Rain must not run into the top of our charging post, where it would reach the cables and an earth connection inside. Please design the piece that closes it.

The post is a steel hollow section, 120 × 80 mm outside, with 3 mm walls and 6 mm outer corner radii, sawn square. Its end is 1,228 mm above the ground, behind a plastic head that rises to 1,291 mm, so the closure is hardly seen. It never needs to be opened. People lean on the head, not on this piece, so it carries no load worth counting.

The joint must be tight all round and last outdoors from −35 to +55 °C. The post is primed and powder coated after this piece is on. We make 20,000 posts a year, and our deburring trough takes pieces up to 300 mm long.

The closure is permanent and unloaded, so a flat steel plate welded on all round is enough. S235 welds readily to the post and takes the same coat.

It measures 117 × 77 mm, so its edge stands 1.5 mm inside the tube's outer faces. It thus rests on half of the 3 mm wall, and the other half is a ledge for a corner weld. A plate of the tube's full size would leave no such corner, and its bead would stand out from the sides. The 4.5 mm corner radius is the tube's 6 mm less the same 1.5, which keeps the ledge even round the corners.

At 3 mm it is as thick as the wall, so both sides of the weld take the heat alike.

At 20,000 a year it is blanked from strip in one stroke. It fits the trough and is tumbled before welding.

The part in OpenSCAD (millimetres):

```openscad
// Column cap.

$fn = 96;

COLUMN_W = 120;
COLUMN_D = 80;
COLUMN_R = 6;
PLATE_T = 3;
WELD_INSET = 1.5;  // set in for a corner weld

module rounded(size, radius) {
    offset(r = radius)
        square([size[0] - 2 * radius, size[1] - 2 * radius], center = true);
}

linear_extrude(height = PLATE_T)
    rounded([COLUMN_W - 2 * WELD_INSET, COLUMN_D - 2 * WELD_INSET], COLUMN_R - WELD_INSET);
```
